This shaft keeps a drone's propeller motor on its axis and holds the rotor down against thrust. All heights are above the motor's mounting plane.

1. Two bearings of 12 mm bore sit at -1.5 to 4.5 and at 20 to 26, with a loose spacer between them.
2. The rotor cap has a 12 mm bore from 26 to 32, then a 15.2 mm recess up to its top at 34.
3. The propeller hub, 8 mm thick, lies on the cap and centres on a 10 mm bore.
4. Thrust lifts the cap with up to 147 N. Torque passes from cap to hub directly.
5. A washer and an M5 screw under the lower bearing must clamp the inner rings together.
6. The rotor has to come out for service, and spray may reach the ends.

Make 2,000 a year.

Thrust tries to pull the cap up off the shaft, so the shaft has a head: 15 mm across and 2 thick, flush in the cap's recess. The load then runs down to the M5 screw and its washer.

It is turned from 303 stainless, which cuts cleanly and resists the spray. All diameters share one axis, and the fits differ by purpose. In the bearings it is 11.99 mm, a slip fit, so the rotor can be drawn out. In the cap it is 12.03 mm, a press fit, with a short taper between the two.

The lower end stops at -1.0, which is 0.5 mm inside the bearing's face. Without that gap the washer would seat on the shaft and leave the rings loose. A standard bearing of this bore may be up to 0.12 mm under its width, so two can take up 0.24 mm. A gap of 0.2 mm would then leave the rings 0.04 mm loose; this one still has 0.26 mm left for errors in the turned lengths. The thread is 12 mm deep.

Above the head a 9.94 mm pilot, 4 mm high, centres the hub. It needs no key, since it carries no drive torque.

CAD program (FreeCAD, mm):

```python
"""Motor shaft."""

import FreeCAD as App
import Part
from FreeCAD import Vector

MOTOR_H = 34
PILOT_H = 1.5
STEM_TOP = 26
BEARING_BORE = 12
SHAFT_HEAD_D, SHAFT_HEAD_H, SHAFT_PILOT_D, SHAFT_PILOT_H = 15, 2, 10, 4


def turned(points):
    """A solid of revolution from (radius, place along the axis) points."""
    profile = [Vector(r, 0, z) for r, z in points]
    face = Part.Face(Part.makePolygon(profile + profile[:1]))
    return face.revolve(Vector(0, 0, 0), Vector(0, 0, 1), 360)


SHAFT_END = 0.5 - PILOT_H  # short of the lower bearing's face, so that the washer clamps the rings even if both bearings are 0.12 under width
SHAFT_TAP = 12
JOURNAL_D, SHAFT_SEAT_D = BEARING_BORE - 0.01, BEARING_BORE + 0.03  # g6 in the bearings, whose rings its screw clamps; pressed into the cap
SHAFT_OUTSIDE = [(BEARING_BORE / 2 - 0.8, SHAFT_END), (JOURNAL_D / 2, SHAFT_END + 0.8), (JOURNAL_D / 2, STEM_TOP + 0.3), (SHAFT_SEAT_D / 2, STEM_TOP + 0.6), (SHAFT_SEAT_D / 2, MOTOR_H - SHAFT_HEAD_H),
                 (SHAFT_HEAD_D / 2, MOTOR_H - SHAFT_HEAD_H), (SHAFT_HEAD_D / 2, MOTOR_H), (SHAFT_PILOT_D / 2 - 0.03, MOTOR_H), (SHAFT_PILOT_D / 2 - 0.03, MOTOR_H + SHAFT_PILOT_H - 0.4),
                 (SHAFT_PILOT_D / 2 - 0.43, MOTOR_H + SHAFT_PILOT_H)]

shaft = turned([(0, SHAFT_END), *SHAFT_OUTSIDE, (0, MOTOR_H + SHAFT_PILOT_H)])
shaft = shaft.cut(Part.makeCylinder(2.5, SHAFT_TAP, Vector(0, 0, SHAFT_END)))  # M5
shaft = shaft.cut(Part.makeCylinder(2.1, SHAFT_TAP + 2, Vector(0, 0, SHAFT_END)))

result = shaft
Part.show(result)
```
